A drone's airspeed mast stands on its top panel and gets knocked off now and then. This part carries the mast and passes its pressure to a sensor inside; both are replaced together from above.

Datum: the air passage's vertical axis, at the height of the mast's foot.

- Mast: hollow, 42 mm tall, wall 1.3 mm, fixed to this part for good. Its teardrop section has radii of 4.6 mm in front and 3.4 mm behind, 10 mm apart; the front centre lies 4 mm ahead of the axis. It must face forward.
- Panel: curved, 5.4 mm below the datum at the front screw and 1.7 mm below it at the rear one.
- M2.5 threads in the panel 18 mm ahead of the axis and 19 mm behind it.
- O-ring 4 x 2 in a 7.35 mm well, centred 5.5 mm below the datum. The well's floor is 6.5 mm below the datum. From there a 4.4 mm hole leads on to a hose elbow, whose end is 9.5 mm below the datum.
- Sideways knocks of 5 N at the mast's top; sun and rain.
- 800 a year.

Changing the mast should open one air joint only, so everything above the panel is a single bonded unit with one plug below. The plug is a spigot that reaches about 6 mm below the pad and is about 4.05 mm across at the seal. In the 7.35 mm well this leaves 1.65 mm for a 2 mm ring, a squeeze of 17%. A short cone at its tip leads it in.

The mast fits over a hollow tenon of its own teardrop section, 14 mm tall. The shape keeps the mouth forward, and the length resists sideways knocks. Air passes down the tenon's hollow and through a passage about 2 mm wide in the spigot.

The pad is 15 by 48 mm and 2 mm thick, and follows the panel's curve. A knock of 5 N acts about 46 mm above the panel. That is 230 N mm, which the 7.5 mm half width turns into 31 N, shared by two screws.

ASA stands sunlight. The mould opens along the spigot, and a core pin forms the passage.

The model, in CadQuery:

```python
"""Pitot base. A pad, a collar and a tenon take the mast. The spigot below plugs into the panel's O-ring, the only joint that opens when the pitot is changed.

The origin is at the drone's nose, on the plane where the body's halves part; y points forward, z up, and "aft" is the distance behind the nose. The brief's datum lies at x -25, y -112, z 49."""

import math
import cadquery as cq

NECK_AFT = 411  # where the foam ends
POD_ROWS = [  # aft, half width, height, depth, fullness above and below, fairing width and height, keel
    (0, 8, 3, 2, 2, 2, 0, 3, 0),
    (2, 21, 7, 3, 2.1, 2.1, 0, 3, 0),
    (6, 31, 12, 5, 2.2, 2.2, 0, 3, 0),
    (19, 47, 21, 10, 2.4, 2.3, 0, 3, 0),
    (39, 63, 30, 16, 2.6, 2.3, 0, 3, 2),
    (60, 75, 37, 23, 2.8, 2.3, 0, 3, 4),
    (80, 84, 42, 29, 2.9, 2.3, 2, 3, 5),
    (100, 90, 45, 35, 3.1, 2.3, 12, 5, 4),
    (120, 94, 47, 40, 3.2, 2.4, 18, 8, 3),
    (160, 97, 49, 48, 3.3, 2.6, 18, 15, 1),
    (200, 97, 48, 53, 3.3, 2.7, 18, 18, 0),
    (240, 96, 47, 54, 3.3, 2.8, 18, 17, 0),
    (280, 92, 44, 54, 3.3, 2.8, 17, 13, 0),
    (320, 83, 40, 49, 3.1, 2.7, 16, 11, 0),
    (348, 72, 37, 43, 2.8, 2.5, 17, 14, 0),
    (372, 57, 33, 37, 2.5, 2.3, 16, 13, 0),
    (392, 41, 30, 32, 2.2, 2.1, 3, 5, 0),
    (NECK_AFT, 33, 28, 28, 2, 2, 0, 3, 0),
    (440, 25.5, 25.5, 25.5, 2, 2, 0, 3, 0)]  # the lines run on into the motor mount
FAIRING_FADE = 3.5  # height over which the fairing runs out into the pod
FOAM_DRAFT = 2
BOND = 0.1  # gap between tenon and mast, on each side
DRAFT = 0.6
PITOT_X, PITOT_BASE_AFT, PITOT_BASE_SIZE, PITOT_BASE = -25, 112, (15, 48), 2
PITOT_SCREWS = [(94, 43.6), (131, 47.3)]  # aft, height of the panel there
MAST_AFT = 108
MAST_TAIL = 10
MAST_RADII = (4.6, 3.4)
MAST_Z = 49
MAST_WALL = 1.3
SPIGOT_D = 4.1
SPIGOT_LENGTH = 9
PITOT_BORE = 2.2
TENON_LENGTH, TENON_WALL = 14, 1.2  # the mast is solvent-bonded over a hollow tenon on its base
SPIGOT_TIP = (1.2, 3.2)  # length and diameter of the cone that leads it into the O-ring
CLEAR = {2: 2.3, 2.2: 2.4, 2.5: 2.8, 3: 3.4}


def sin(degrees):
    return math.sin(math.radians(degrees))


def cos(degrees):
    return math.cos(math.radians(degrees))


def tan(degrees):
    return math.tan(math.radians(degrees))


def running(steps):
    """The distance run at each point, from the steps between them."""
    run = [0]
    for step in steps:
        run.append(run[-1] + step)
    return run


def through(rows, stations, t):
    """The row at t, on curves that pass through the rows and never overshoot them."""
    k = min(max(sum(s <= t for s in stations) - 1, 0), len(rows) - 2)
    step = stations[k + 1] - stations[k]
    u, out = (t - stations[k]) / step, []
    for column in zip(*rows):
        rates = [(column[i + 1] - column[i]) / (stations[i + 1] - stations[i]) for i in (max(k - 1, 0), k, min(k + 1, len(rows) - 2))]
        p, q = (2 * a * b / (a + b) if a * b > 0 else 0 for a, b in zip(rates, rates[1:]))
        out.append((1 + 2 * u) * (1 - u) ** 2 * column[k] + u * (1 - u) ** 2 * step * p + u * u * (3 - 2 * u) * column[k + 1] + u * u * (u - 1) * step * q)
    return out


def evenly(rows, count):
    """Rows at even steps along the outline, so that a loft through them doesn't bulge."""
    run = running(math.hypot(b[0] - a[0], b[1] + b[6] - a[1] - a[6]) for a, b in zip(rows, rows[1:]))
    return [through(rows, run, run[-1] * k / (count - 1)) for k in range(count)]


def spline(points):
    return cq.Edge.makeSpline(points, parameters=list(range(len(points))))


def arch(aft, half, high, fullness, fairing, fairing_z):
    """A half section of the pod, above the parting."""
    fine = []
    for k in range(181):
        across, z = abs(cos(k / 2)) ** (2 / fullness), high * sin(k / 2) ** (2 / fullness)
        x = across * (half - z * tan(FOAM_DRAFT) + fairing / (1 + math.exp((z - fairing_z) / FAIRING_FADE)))
        fine.append((x, z))
    run = running(math.dist(a, b) for a, b in zip(fine, fine[1:]))
    quarter = [through(fine, run, run[-1] * (k / 14) ** 1.4) for k in range(15)]
    points = [cq.Vector(x, -aft, z) for x, z in quarter] + [cq.Vector(-x, -aft, z) for x, z in quarter[-2::-1]]
    return cq.Wire.assembleEdges([spline(points), cq.Edge.makeLine(points[-1], points[0])])


def pod():
    """The pod above the parting."""
    sections = [
        arch(aft, half, high, above, fairing, fairing_z)
        for aft, half, high, _, above, _, fairing, fairing_z, _ in evenly(POD_ROWS, 40)
    ]
    return cq.Workplane(obj=cq.Solid.makeLoft(sections))


def tenon():
    """It fills the foot of the mast, and keeps its mouth forward; the air passes through its hollow."""
    plug = (
        teardrop(MAST_WALL + BOND - tan(DRAFT), -1)
        .extrude(TENON_LENGTH + 1, taper=DRAFT)
        .faces(">Z").edges().chamfer(0.4)
    )
    hollow = (
        teardrop(MAST_WALL + BOND + TENON_WALL - tan(DRAFT), TENON_LENGTH + 1)
        .extrude(-TENON_LENGTH - 1, taper=DRAFT)
    )
    return plug.cut(hollow).translate((PITOT_X, -PITOT_BASE_AFT, MAST_Z))


def teardrop(inset, z):
    """The mast's outline at its foot, drawn in by inset; the origin is over the spigot."""
    nose, lean = PITOT_BASE_AFT - MAST_AFT, (MAST_RADII[0] - MAST_RADII[1]) / MAST_TAIL
    ends = [(MAST_RADII[1] - inset, nose - MAST_TAIL), (MAST_RADII[0] - inset, nose)]
    rear, front = ((r * math.sqrt(1 - lean ** 2), y - r * lean) for r, y in ends)
    return (
        cq.Workplane("XY", origin=(0, 0, z))
        .moveTo(*rear)
        .lineTo(*front)
        .threePointArc((0, nose + ends[1][0]), (-front[0], front[1]))
        .lineTo(-rear[0], rear[1])
        .threePointArc((0, ends[0][1] - ends[0][0]), rear)
        .close()
    )


tip = MAST_Z - SPIGOT_LENGTH
body = pod()

pad = (
    cq.Workplane("XY", origin=(PITOT_X, -PITOT_BASE_AFT, 15))
    .box(*PITOT_BASE_SIZE, 45, centered=(True, True, False))
    .edges("|Z").fillet(3)
    .intersect(body.translate((0, 0, PITOT_BASE)))
)

spread = (MAST_Z - 42) * tan(3)
collar = (
    cq.Workplane("XY", origin=(PITOT_X, -(MAST_AFT + MAST_TAIL / 2 - 0.6), 42))
    .placeSketch(
        cq.Sketch()
        .rect(2 * MAST_RADII[0] + 1.5 + 2 * spread, MAST_TAIL + sum(MAST_RADII) + 1.5 + 2 * spread)
        .vertices()
        .fillet(5 + spread)
    )
    .extrude(MAST_Z - 42, taper=3)
)

spigot_r = (SPIGOT_D - 0.1) / 2
spigot_root = MAST_Z - 1
spigot = (
    cq.Workplane("XZ", origin=(PITOT_X, -PITOT_BASE_AFT, 0))
    .polyline([
        (0, tip),
        (SPIGOT_TIP[1] / 2, tip),
        (spigot_r, tip + SPIGOT_TIP[0]),
        (spigot_r + (spigot_root - tip - SPIGOT_TIP[0]) * tan(DRAFT), spigot_root),
        (0, spigot_root),
    ])
    .close()
    .revolve(360, (0, 0), (0, 1))
)

bore_r = (PITOT_BORE - 0.3) / 2
pitot_bore = (
    cq.Workplane("XZ", origin=(PITOT_X, -PITOT_BASE_AFT, 0))
    .polyline([
        (0, tip - 1),
        (bore_r + (SPIGOT_LENGTH + 1) * tan(DRAFT), tip - 1),
        (bore_r, MAST_Z),
        (0, MAST_Z),
    ])
    .close()
    .revolve(360, (0, 0), (0, 1))
)

base = pad.union(collar).cut(body).union(tenon()).union(spigot).cut(pitot_bore)

for aft, z in PITOT_SCREWS:
    seat = z + PITOT_BASE - 0.5
    well = cq.Workplane("XY", origin=(PITOT_X, -aft, seat)).circle(5.4 / 2).extrude(55 - seat)
    screw = cq.Workplane("XY", origin=(PITOT_X, -aft, 35)).circle(CLEAR[2.5] / 2).extrude(20)
    base = base.cut(well).cut(screw)

result = base
```
